- Background: a gearmotor in a pool cleaner's sealed box drives the brush rollers by a toothed belt outside the box. This pulley sits on the motor's shaft.
- Shaft: 8 mm, with a flat that leaves 7 mm, and an M4 thread in its end. The flat begins 3.9 mm inboard of the driven pulley's inner face, and runs 13.2 mm to the shaft's end.
- Driven pulley: 28 teeth, HTD 5M, 9.6 mm wide, no flanges. It must turn at half the motor's speed.
- Belt: 9 mm wide; its back runs 24.5 mm across on this pulley.
- A steel washer, 25 mm across, can go under the end screw.
- The pulley passes through a 26 mm hole when the plate round it is taken off.
- Torque: 1.15 N m peak, reversing, at 60 rpm.
- Wet, with sand. 5,000 a year.

Half speed at a 28-tooth pulley asks for 14 teeth, 21.1 mm across the tips. This is the only pulley of the pair that can guide the belt, so it has a 25 mm flange on the inboard side. The washer under the end screw is the other flange. That leaves the teeth open at one end, and the belt slides on before the washer.

A flat in the bore takes the torque. If it bears along its whole length, the loaded half sees about 25 MPa on average at 1.15 N m. The drafted bore touches first at its narrowest place, so wear there is to be tested. A short hub, 2.7 mm long, meets the shoulder of the shaft's flat and brings the teeth in line with the driven pulley.

Between bore and groove floor the plastic would be 4.4 mm thick and sink as it cools. Seven 2 mm holes under every other tooth break up that mass. I mould it in acetal, with the parting at the flange and the bore cored from both ends.

The part in CadQuery (millimetres):

```python
"""Drive pulley. z = 0 is the hub's end, which meets the shoulder of the shaft's flat; z points outboard, and the teeth begin at z = 3.9, level with the driven pulley's inner face."""

import math
import cadquery as cq

HTD5 = dict(pitch=5, width=9, back=1.1, land=0.57, depth=2.0, root=2.9, tip=1.6)  # HTD 5M belt: pitch, width, back and land from the pitch line, tooth depth, tooth width at root and tip
HTD5_GROOVE = dict(depth=2.16, radius=1.53, flare=6, tip=0.4)  # HTD 5M pulley: a round floor, flanks that open by so many degrees, rounded tips
DRIVE_TEETH = 14
TOOTH_LEAD = 1
SMALL_PULLEY_L = 9.6
SMALL_FLANGE_T = 1.2
DRIVE_FLANGE_D = 25
DRIVE_HUB_D = 14
DRIVE_HUB_L = 2.7
DRIVE_CORE_D, DRIVE_CORE_R = 2, 6.4  # the drive pulley is cored under every other tooth
SHAFT_D = 8
SHAFT_FLAT = 7
SHAFT_PLAY = 0.1
DRAFT = 0.6


def lean(height, angle=DRAFT):
    """How far a face at that angle runs out over a height."""
    return height * math.tan(math.radians(angle))


def polar(r, angle):
    return r * math.cos(math.radians(angle)), r * math.sin(math.radians(angle))


def turned(*profile):
    """A solid of revolution about z through (r, z) corners."""
    return cq.Workplane("XZ").polyline(profile).close().revolve(360, (0, 0, 0), (0, 1, 0))


def pin(d, z0, z1, draft=DRAFT):
    """A round boss or core pin, d across at z0, that narrows toward z1."""
    return turned((0, z0), (d / 2, z0), (d / 2 - lean(abs(z1 - z0), draft), z1), (0, z1))


def pitch_radius(belt, teeth):
    return teeth * belt["pitch"] / (2 * math.pi)


def pulley_groove():
    """The outline of one groove, with the drum's rim at x = 0; it runs out past the rim."""
    depth, radius, flare = HTD5_GROOVE["depth"], HTD5_GROOVE["radius"], HTD5_GROOVE["flare"]
    x, y = polar(radius, 90 + flare)
    x += radius - depth
    outside = 0.5
    mouth = y + lean(outside - x, flare)
    return (
        cq.Workplane("XY")
        .moveTo(x, -y)
        .threePointArc((-depth, 0), (x, y))
        .lineTo(outside, mouth)
        .lineTo(outside, -mouth)
        .close()
        .val()
    )


def toothed(belt, teeth, z0, z1):
    """A pulley's toothed drum, with a groove on the x axis, drafted toward z1, where the belt goes on; it has the standard's size in its middle."""
    tip = pitch_radius(belt, teeth) - belt["land"] + lean((z1 - z0) / 2, 0.5)
    profile = cq.Sketch().circle(tip).parray(tip, 0, 360, teeth).face(pulley_groove(), mode="s").reset()

    def at_tooth_tip(edge):
        c = edge.Center()
        return z0 + 1 < c.z < z1 - 1 and math.hypot(c.x, c.y) > tip - HTD5_GROOVE["tip"]

    return (
        cq.Workplane("XY", origin=(0, 0, z0))
        .placeSketch(profile)
        .extrude(z1 - z0, taper=0.5)
        .edges()
        .filter(at_tooth_tip)
        .fillet(HTD5_GROOVE["tip"])
        .cut(turned((tip, z1 - TOOTH_LEAD), (tip - 0.7 * TOOTH_LEAD, z1), (tip, z1)))
    )


def d_bore(length, waist):
    """The hole for an 8 mm motor shaft with its flat on +x; it is cored from both ends, and narrowest at the waist."""
    reach = max(waist, length - waist)

    def outline(plane, growth):
        r = (SHAFT_D + SHAFT_PLAY) / 2 + growth
        flat = SHAFT_FLAT - (SHAFT_D - SHAFT_PLAY) / 2 + growth
        y = math.sqrt(r**2 - flat**2)
        return plane.moveTo(flat, -y).threePointArc((-r, 0), (flat, y)).close()

    narrow = outline(cq.Workplane("XY", origin=(0, 0, waist)), 0)
    half = outline(narrow.workplane(offset=reach), lean(reach, 0.5)).loft()
    return half.mirror("XY", (0, 0, waist), union=True)


DRIVE_PULLEY_L = DRIVE_HUB_L + SMALL_FLANGE_T + SMALL_PULLEY_L


def make_drive_pulley():
    flange = cq.Workplane("XY", origin=(0, 0, DRIVE_HUB_L)).circle(DRIVE_FLANGE_D / 2).extrude(SMALL_FLANGE_T)
    core = pin(DRIVE_CORE_D, DRIVE_PULLEY_L, DRIVE_HUB_L + SMALL_FLANGE_T, 0.5).val()
    cores = (
        cq.Workplane("XY")
        .polarArray(DRIVE_CORE_R, 180 / DRIVE_TEETH, 360, DRIVE_TEETH // 2)
        .eachpoint(lambda loc: core.moved(loc))
    )
    return (
        pin(DRIVE_HUB_D, DRIVE_HUB_L, 0)
        .union(flange)
        .union(toothed(HTD5, DRIVE_TEETH, DRIVE_HUB_L + SMALL_FLANGE_T, DRIVE_PULLEY_L))
        .cut(d_bore(DRIVE_PULLEY_L, DRIVE_HUB_L))
        .cut(cores)
    )


result = make_drive_pulley()
```
